This shaft carries the drive of a robot's last axis along the forearm, inside another turning tube with a 13 mm bore. Counted from the end of the motor's shaft, a coupling with a 10 mm bore covers the first 14 mm and has a 2.5 mm cross hole at 7.5 mm, a lip seal for 10 mm runs at 16 to 19 mm, a needle bearing without an inner ring at 366 to 376 mm, and a bevel gear with a 10 mm bore starts at 377 mm, with its cross hole at 380.5 mm. It passes on 2 N m in both directions at up to 5,400 rpm, and 1,000 a year are wanted.

Seal, bearing, coupling and gear all ask for 10 mm, so the shaft is one diameter from end to end. It can be cut from bought shafting, hardened and ground to h6. The needles run straight on its skin, which is why it must be hard.

Whirling is the risk in a long thin shaft. Over a free span of 360 mm, a 10 mm steel bar has its first critical speed near 9,300 rpm, well above 5,400. It clears the tube by 1.5 mm all round. Torsion gives only 2,000 / (π × 10³ / 16 − 2.5 × 10² / 6) = 13 MPa, even at the cross holes.

The shaft is 387 mm long and starts 1 mm from the motor's shaft, so that it can be shifted a little when the gear is set. Two cross holes of 2.5 mm, 373 mm apart, take spring pins for coupling and gear. Both ends are faced, and the motor's end is chamfered by 0.3 mm. At the gear's end, over which the seal is slid, such a chamfer would be enough for the needles but not for the seal, whose lip can be cut or turned over by an end still 9.4 mm across. That end therefore has a polished lead-in at 20° to the axis down to 8.5 mm, which is 0.75 / tan 20° = 2.1 mm long and leaves the gear 8.9 mm of full diameter to sit on. The edges of the cross hole there are rounded by 0.3 mm and polished, for they pass under the lip too.

The model, in build123d:

```python
"""A6 shaft. Its z runs from the motor toward the bevel gear, and the end of the motor's shaft is z = 350."""

import math
from typing import NamedTuple
from build123d import *

X, Y, Z, ORIGIN = Vector(1, 0, 0), Vector(0, 1, 0), Vector(0, 0, 1), Vector(0, 0, 0)
UP = (Align.CENTER, Align.CENTER, Align.MIN)


def aim(point, way, spin=0):
    """The place at point whose z runs along way."""
    way = Vector(way).normalized()
    lead = Y if abs(way.X) > 0.9 else X
    return Location(Plane(Vector(point), lead - way * lead.dot(way), way)) * Rot(0, 0, spin)


def spot(place, point=ORIGIN):
    return (place * Pos(Vector(point))).position


def heading(place, way=Z):
    return spot(place, way) - place.position


def polar(radius, angle):
    return radius * math.cos(math.radians(angle)), radius * math.sin(math.radians(angle))


def spaced(count, first=0):
    return [first + 360 * k / count for k in range(count)]


def circle(pitch_circle, angles, z=0):
    return [Vector(*polar(pitch_circle / 2, a), z) for a in angles]


PITCH = {3: 0.5, 4: 0.7, 5: 0.8, 6: 1, 8: 1.25, 10: 1.5, 12: 1.75, 16: 2}
TAP_DRILL = {3: 2.5, 4: 3.3, 5: 4.2, 6: 5, 8: 6.8, 10: 8.5, 12: 10.2, 16: 14}
CLEARANCE = {3: 3.4, 4: 4.5, 5: 5.5, 6: 6.6, 8: 9, 10: 11, 12: 13.5, 16: 17.5}
COUNTERBORE = {3: 6.5, 4: 8, 5: 10, 6: 11, 8: 15, 10: 18, 12: 20}
WIDE_FIT = 0.12
PRESS = 0.02


class Bolts(NamedTuple):
    """A group of screws. Their threads begin at the points, and their heads bear grip further along way."""
    points: list
    way: Vector
    size: int
    length: float
    grip: float
    sunk: float = 0  # depth of the counterbores
    through: float = 0  # thickness of a wall that is tapped through

    def moved(self, place):
        return self._replace(points=[spot(place, p) for p in self.points], way=heading(place, self.way))

    def only(self, keep, packing=0):
        """Some of the screws, longer by what they clamp besides."""
        return self._replace(points=[self.points[k] for k in keep], length=self.length + packing, grip=self.grip + packing)

    @property
    def thread(self):
        return self.through or self.length - self.grip + 2 * PITCH[self.size]

    @property
    def drilled(self):
        return self.through or self.thread + 2.5 * PITCH[self.size]


class Seat(NamedTuple):
    """A machined face that looks along way, and its bores as (diameter, depth), widest first."""
    at: Vector
    way: Vector
    across: float
    bores: tuple = ()
    high: float = 8  # what stands this far above the face is cut away

    def moved(self, place):
        return self._replace(at=spot(place, self.at), way=heading(place, self.way))


class Turned(NamedTuple):
    """A round piece along z from start: its outside and inside as (diameter, up to z)."""
    start: float
    outside: tuple
    inside: tuple = ()
    edge: float = 0.5

    @property
    def end(self):
        return self.outside[-1][1]

    def contour(self, inner=False):
        """Radius and z along the outside or the bore, with every outer corner chamfered."""
        steps, metal = (self.inside, 1) if inner else (self.outside, -1)
        points, z0 = [], self.start
        for k, (d, z1) in enumerate(steps):
            ends = []
            for z, lead, other in ((z0, 1, k - 1), (z1, -1, k + 1)):
                drop = metal * (steps[other][0] - d) / 2 if 0 <= other < len(steps) else 3 * self.edge
                c = min(self.edge, max(round(drop / 3, 1), 0.2)) if drop > 0.3 and d else 0
                ends += [(d / 2 + metal * c, z), (d / 2, z + lead * c)][::lead] if c else [(d / 2, z)]
            points, z0 = points + ends, z1
        return points


class Motor(NamedTuple):
    """A servo motor with brake and resolver: flange at z = 0, shaft toward +z. Sockets are (size, knee, way out)."""
    square: float
    length: float
    spigot: float
    pitch_circle: float
    screw: tuple  # size, length, thickness of the flange
    shaft: tuple  # diameter, length
    tail: tuple  # length and diameter of the round rear part, of its cap, and of the boss on that
    sockets: tuple

    @property
    def bolts(self):
        return Bolts(circle(self.pitch_circle, spaced(4, 45)), -Z, *self.screw)

    def seat(self, across, opening, depth, play=0):
        return Seat(ORIGIN, -Z, across, ((self.spigot + play, SPIGOT_HIGH + 0.5), (opening, depth)))


FOREARM_LONG = 860
SPIGOT_HIGH = 5
A6_MOTOR = Motor(60, 135, 50, 70, (4, 16, 8), (10, 24), (0, 0, 0, 0, 0, 0), (("M17", (0, -14, -130), -Z), ("M17", (0, 14, -130), -Z)))  # inside the arm
KEY = {10: (3, 3, 1.8), 12: (4, 4, 2.5), 14: (5, 5, 3), 19: (6, 6, 3.5), 20: (5, 3, 1.7), 30: (5, 3, 1.7)}  # DIN 6885 by shaft, the low form on tubes: width, height, depth in the shaft
SPRING_PIN = (2.5, 16)
FRONT_FACE = 330
ARM_RADIUS = 68
ARM_MOUTH = 110
CASE_FRONT, GEAR_FLOOR = 400, 373
END_FLOAT = 1
GEAR_CASE = Turned(FRONT_FACE - 4, ((ARM_MOUTH - WIDE_FIT, FRONT_FACE), (2 * ARM_RADIUS, CASE_FRONT), (ARM_MOUTH - WIDE_FIT, CASE_FRONT + 3)),
                   ((A6_MOTOR.spigot, FRONT_FACE + 1.5), (28, GEAR_FLOOR - 7 - END_FLOAT), (32 + PRESS, GEAR_FLOOR), (66, CASE_FRONT + 3)))
A6_SLEEVE_PIN = 357.5
CROSS_AT = -105
APEX = FOREARM_LONG + CROSS_AT
A6_SHAFT = Turned(GEAR_CASE.start + A6_MOTOR.shaft[1] + 1, ((10, APEX - 17),), edge=0.3)
# the lip seal is slid over the gear's end, so the lead-in and the edges of the cross hole there are polished
SEAL_LEAD_IN, SEAL_ROUND = (8.5, 20), 0.3  # lead-in: diameter at the tip, degrees to the axis; radius on the hole's edges
BEVEL_PIN = 24.5


def rods(places, diameter, start, end, mode=Mode.ADD):
    """Cylinders from start to end along the z of each place."""
    with Locations([(p if isinstance(p, Location) else Pos(Vector(p))) * Pos(0, 0, min(start, end)) for p in places]):
        Cylinder(diameter / 2, abs(end - start), align=UP, mode=mode)


def holes(places, diameter, start, end):
    rods(places, diameter, start, end, Mode.SUBTRACT)


def spin(outline, mode=Mode.ADD, places=(Location(),)):
    """Revolves an outline of (radius, z) about the z of each place."""
    outline = [p for p, q in zip(outline, [*outline[1:], outline[0]]) if math.dist(p, q) > 1e-6]
    solid = Solid.revolve(Face(Wire.make_polygon([(r, 0, z) for r, z in outline])), 360, Axis.Z)
    with Locations(list(places)):
        add(solid, mode=mode)


def turn(piece):
    spin(piece.contour() + (piece.contour(True)[::-1] or [(0, piece.end), (0, piece.start)]))


def clear(*groups):
    """Clearance holes, with their counterbores."""
    for b in groups:
        r, wide = CLEARANCE[b.size] / 2, COUNTERBORE[b.size] / 2 if b.sunk else CLEARANCE[b.size] / 2
        top = b.grip + b.sunk + 1
        spin([(0, -1), (r, -1), (r, b.grip), (wide, b.grip), (wide, top), (0, top)], Mode.SUBTRACT, [aim(p, b.way) for p in b.points])


def tap(*groups):
    for b in groups:
        r, core = b.size / 2, TAP_DRILL[b.size] / 2
        floor = [(0, -b.through - 1), (r, -b.through - 1)] if b.through else [(0, -b.drilled), (core, -b.drilled), (core, -b.thread), (r, -b.thread)]
        spin([*floor, (r, 1), (0, 1)], Mode.SUBTRACT, [aim(p, b.way) for p in b.points])


def keyway_depth(shaft):
    _, high, sunk = KEY[shaft]
    return shaft / 2 + high - sunk + 0.2


def keyway(shaft, start, end):
    """A hub's keyway, toward +x."""
    with Locations((0, 0, start)):
        Box(keyway_depth(shaft), KEY[shaft][0], end - start, align=(Align.MIN, Align.CENTER, Align.MIN), mode=Mode.SUBTRACT)


def key(shaft, z, length, mode=Mode.ADD):
    """A round-ended key on a shaft's +x side, or the seat for it."""
    wide, high, sunk = KEY[shaft]
    play = 0 if mode == Mode.SUBTRACT else PRESS
    with BuildSketch(Plane((shaft / 2 - sunk, 0, z), Z, X)) as outline:
        SlotOverall(length - play, wide - play)
    extrude(outline.sketch, high, mode=mode)


def pin_holes(*levels):
    """For spring pins, along y."""
    holes([aim((0, 0, z), Y) for z in levels], SPRING_PIN[0], -SPRING_PIN[1], SPRING_PIN[1])


def tooth_flank(module, teeth, backlash, steps=3):
    """Radius and half angle along an involute tooth of 20 degrees, from root to tip."""
    pitch, pressure = module * teeth / 2, math.radians(20)
    base, root, tip = pitch * math.cos(pressure), pitch - 1.25 * module, pitch + module
    roll = lambda r: math.tan(a := math.acos(min(base / r, 1))) - a
    half = (math.pi * module / 2 - backlash) / (2 * pitch) + roll(pitch)
    low = max(root, base)
    return [(r, half - roll(r)) for r in ([root] if root < base else []) + [low + (tip - 0.02 - low) * (k / (steps - 1)) ** 1.2 for k in range(steps)]]


def cut_teeth(gear):
    """Cuts the gaps of a spur gear; a tooth stands on +x."""
    flank, step = tooth_flank(gear.module, gear.teeth, gear.backlash), 2 * math.pi / gear.teeth
    edges, side = [], lambda at, way: [Vector(r * math.cos(at + way * a), r * math.sin(at + way * a)) for r, a in flank]
    for at in (k * step for k in range(gear.teeth)):
        rising, falling = side(at, -1), side(at, 1)
        beyond = Vector(*polar(gear.tip / 2 + 0.3, math.degrees(at)))
        edges += [Edge.make_line(falling[0], side(at + step, -1)[0])]
        for points in (rising, falling):
            edges += [Edge.make_three_point_arc(*points[-3:]), Edge.make_line(points[-1], beyond)] + [Edge.make_line(*points[:2])] * (len(points) > 3)
    gaps = Face(Wire.make_circle(gear.tip / 2 + 2), [Wire(edges)])
    add(Solid.extrude(Pos(0, 0, gear.start - 0.01) * gaps, Z * (gear.end - gear.start + 0.02)), mode=Mode.SUBTRACT)


A6_PINS = (A6_SLEEVE_PIN, APEX - BEVEL_PIN)
piece = A6_SHAFT
cleared = ()
tapped = ()
gear = None
keyed = None
key_seats = ()
pinned = A6_PINS

radius, (tip, slope) = piece.outside[-1][0] / 2, SEAL_LEAD_IN
lead_in = (radius - tip / 2) / math.tan(math.radians(slope))

with BuildPart() as part:
    # the lead-in takes the place of the contour's last chamfer
    spin([*piece.contour()[:-2], (radius, piece.end - lead_in), (tip / 2, piece.end), (0, piece.end), (0, piece.start)])
    for seat in key_seats:
        key(*seat, Mode.SUBTRACT)
    if pinned:
        pin_holes(*pinned)
        fillet(part.edges().filter_by(GeomType.LINE, reverse=True).filter_by(lambda e: abs(e.center().Z - pinned[-1]) < 2), SEAL_ROUND)
    clear(*cleared)
    tap(*tapped)
    if gear:
        cut_teeth(gear)
    if keyed:
        keyway(keyed, piece.start, piece.end)

result = part.part
```
